Ten of these are needed a year: the cylinder of a small air stapler, which rides on a moving head and so should be light.

Heights count from its lower end. The piston is 31.9 mm in diameter and carries an O-ring, which rises to height 66. A base closes the lower end and a cap the upper, at 80 mm; each has a 31.94 mm spigot, 2 mm long, and four M3 screws, on radii of 19 and 20 mm, at 60 degrees either side of the fore-and-aft line. A 1 mm rubber gasket, within 48 mm diameter, goes under the cap.

The handle is pushed on from below and covers heights 16 to 47. Its bore is 45 mm up to height 31.5 and 46 mm above. The air pushes down on that step with about 43 N, so an M4 set screw in the handle grips the barrel at height 22. Air at 0.6 MPa enters from the handle's front at height 36, through an 8.5 mm hole, and has to arrive above the piston, at the top. Seal the joint with O-rings of 1.5 mm cord.

Air has to climb from the handle to the top without an outside pipe, so the wall itself carries it. A 3.5 mm duct is drilled from the top at 18.9 mm radius and meets a cross hole at height 36. A 3 mm notch at the top leads it into the bore.

The body is turned from aluminium 6061-T6 for low weight, with a 32 mm bore. The outside is 50 mm above the handle. The waist below follows the handle's two bores with 0.05 mm of play, and its shoulder at 47 mm stops the handle.

O-ring grooves lie 7.5 mm above and below the inlet. The lower one is on the smaller diameter, so its ring passes the handle's air hole without being cut. A recess 0.8 mm deep squeezes the 1 mm gasket. The cap's 483 N is shared by four M3 screws, about 121 N each.

The part in build123d (millimetres):

```python
"""Tool barrel."""

from collections import namedtuple
from math import cos, radians, sin
from build123d import *

STAND_H = 750
BEAM_H = 60
STRAP_T = 5
THROAT_H = 345
HEAD_PAD_T = 12
YOKE_SEAT = 2
BEAM_Z = STAND_H + STRAP_T  # underside of the lower beam
BED_Z = BEAM_Z + BEAM_H
ARM_Z = BED_Z + THROAT_H  # underside of the overarm
YOKE_H = 36
BUMPER_T = 2
RAM_H = 79
EDGE = 0.5
PAD_Z = ARM_Z - HEAD_PAD_T
SEAT_Z = PAD_Z + YOKE_SEAT  # top of the yoke
RAM_Z = SEAT_Z - YOKE_H - BUMPER_T  # top of the ram plate
TOOL_D, WAIST_D = 50, 46
TOOL_BORE = 32
CAP_H = 12
BARREL_H, WAIST_H = 80, 47
GASKET_D = 48
GASKET_SEAT = 0.8
CAP_SCREW_R, BASE_SCREW_R, TOOL_SCREW_ANGLE = 20, 19, 60
DUCT_R, DUCT_D, NOTCH_W, NOTCH_H = 18.9, 3.5, 3, 6  # air duct in the barrel's wall
SEAL_DEPTH, SEAL_W, SEAL_PITCH = 1.2, 2.1, 15  # grooves for O-rings of 1.5 mm cord
LOW_WAIST_D = 45
WAIST_PLAY = 0.05
STEP_Z = 15.5
HANDLE_H = 31
AIR_Z = 20
TOOL_Z = RAM_Z - RAM_H  # top of the cap
BARREL_Z = TOOL_Z - CAP_H - BARREL_H
HANDLE_Z = BARREL_Z + WAIST_H - HANDLE_H
G18, G14 = 9.73, 13.16  # pipe threads 1/8 and 1/4: parallel ports to ISO 228, for taper studs with sealant
PITCH = {2.5: 0.45, 3: 0.5, 4: 0.7, 5: 0.8, 6: 1, 8: 1.25, 10: 1.5, 12: 1.75, G18: 0.907, G14: 1.337}
POINT = 0.3  # a drill's point, in diameters
UP = (0, 0, 1)
DOWN = (0, 0, -1)
AFT = (1, 0, 0)
Holes = namedtuple("Holes", "kind at way d depth through pitch recess sink", defaults=(True, 0, None, 0))


def drilled(at, way, d, depth, through=True):
    return Holes("drill", at, way, d, depth, through)


def tapped(at, way, m, depth, through=True, pitch=None):
    return Holes("tap", at, way, m, depth, through, pitch or PITCH[m])


def core_d(holes):
    """The stock drill that goes before a tap or a reamer."""
    return round((holes.d - (holes.pitch or 0.2)) * 10 + 0.01) / 10


def drill_depth(holes):
    """How deep the full diameter of that drill goes."""
    return holes.depth + (0 if holes.through else {"tap": 3 * holes.pitch, "ream": 1}.get(holes.kind, 0))


def pattern(a, b):
    """The corners of a rectangle a x b about the origin."""
    return [(i * a / 2, j * b / 2) for i in (-1, 1) for j in (-1, 1)]


def pair(a):
    return (-a / 2, a / 2)


def sink(*sets):
    """Cuts sets of holes into the part that is being built."""
    for h in sets:
        r = h.d / 2
        if h.recess:
            side = [(h.recess[0] / 2, 0), (h.recess[0] / 2, h.recess[1]), (r, h.recess[1])]
        else:
            side = [(h.sink / 2, 0), (r, h.sink / 2 - r)] if h.sink else [(r, 0)]
        side.append((r, h.depth))
        if h.through or h.kind == "seat":
            side.append((0, h.depth))
        elif h.kind == "drill":
            side.append((0, h.depth + POINT * h.d))
        else:
            core, deep = core_d(h), drill_depth(h)
            side += [(core / 2, h.depth), (core / 2, deep), (0, deep + POINT * core)]
        tool = Solid.revolve(Face(Wire.make_polygon([(x, 0, z) for x, z in [(0, 0), *side]])), 360, Axis.Z)
        with Locations(*[Plane(p, z_dir=h.way) for p in h.at]):
            add(tool, mode=Mode.SUBTRACT)


def turn(profile, mode=Mode.ADD, plane=Plane.XZ):
    """Revolves a profile of (radius, height) about the plane's second axis."""
    with BuildSketch(plane) as section:
        Polygon(*profile, align=None)
    revolve(section.sketch, Axis(plane.origin, plane.y_dir), mode=mode)


def outline(corners, plane=Plane.XY):
    """A sketch through corners (x, y) or (x, y, radius)."""
    with BuildSketch(plane) as sketch:
        Polygon(*[c[:2] for c in corners], align=None)
        for x, y, r in [c for c in corners if len(c) > 2 and c[2]]:
            fillet(sketch.vertices().sort_by_distance((x, y, 0))[0], r)
    return sketch.sketch


def rectangle(x0, x1, y0, y1, r=0):
    return [(x0, y0, r), (x1, y0, r), (x1, y1, r), (x0, y1, r)]


def prism(corners, start, end, plane=Plane.XY, mode=Mode.ADD):
    """Extrudes an outline along the plane's normal."""
    extrude(outline(corners, plane.offset(start)), end - start, dir=plane.z_dir, mode=mode)


def block(xs, ys, zs, r=0, mode=Mode.ADD):
    prism(rectangle(*xs, *ys, r), *zs, mode=mode)


CAP_SCREWS, BASE_SCREWS = (pattern(2 * r * cos(radians(TOOL_SCREW_ANGLE)), 2 * r * sin(radians(TOOL_SCREW_ANGLE))) for r in (CAP_SCREW_R, BASE_SCREW_R))
LOW_WAIST_R, WAIST_R = ((d - WAIST_PLAY) / 2 for d in (LOW_WAIST_D, WAIST_D))
WAIST_STEP = HANDLE_Z - BARREL_Z + STEP_Z + 0.5
DUCT_Z = HANDLE_Z + AIR_Z - BARREL_Z
SEAL_GROOVES = [(DUCT_Z + z, 2 * (r - SEAL_DEPTH)) for z, r in zip(pair(SEAL_PITCH), (LOW_WAIST_R, WAIST_R))]  # height and root
BARREL_PROFILE = [(TOOL_BORE / 2 + EDGE, 0), (LOW_WAIST_R - EDGE, 0), (LOW_WAIST_R, EDGE), (LOW_WAIST_R, WAIST_STEP), (WAIST_R, WAIST_STEP + 1),
                  (WAIST_R, WAIST_H),
                  (TOOL_D / 2 - EDGE, WAIST_H), (TOOL_D / 2, WAIST_H + EDGE), (TOOL_D / 2, BARREL_H), (GASKET_D / 2, BARREL_H),
                  (GASKET_D / 2, BARREL_H - GASKET_SEAT), (TOOL_BORE / 2 + EDGE, BARREL_H - GASKET_SEAT), (TOOL_BORE / 2, BARREL_H - GASKET_SEAT - EDGE),
                  (TOOL_BORE / 2, EDGE)]
BARREL_HOLES = dict(
    cap=tapped([(x, y, BARREL_H - GASKET_SEAT) for x, y in CAP_SCREWS], DOWN, 3, 10, through=False),
    base=tapped([(x, y, 0) for x, y in BASE_SCREWS], UP, 3, 9, through=False),
    duct=drilled([(-DUCT_R, 0, BARREL_H - GASKET_SEAT)], DOWN, DUCT_D, BARREL_H - GASKET_SEAT - DUCT_Z + 1, through=False),
    inlet=drilled([(-WAIST_D / 2, 0, DUCT_Z)], AFT, DUCT_D, WAIST_D / 2 - DUCT_R, through=False))


def groove(z, width, root, outer):
    turn([(root / 2, z - width / 2), (outer / 2, z - width / 2), (outer / 2, z + width / 2), (root / 2, z + width / 2)], Mode.SUBTRACT)


with BuildPart() as part:
    turn(BARREL_PROFILE)
    for z, root in SEAL_GROOVES:
        groove(z, SEAL_W, root, TOOL_D)
    block((-DUCT_R, 0), pair(NOTCH_W), (BARREL_H - NOTCH_H, BARREL_H), mode=Mode.SUBTRACT)
    sink(*BARREL_HOLES.values())

result = part.part
```
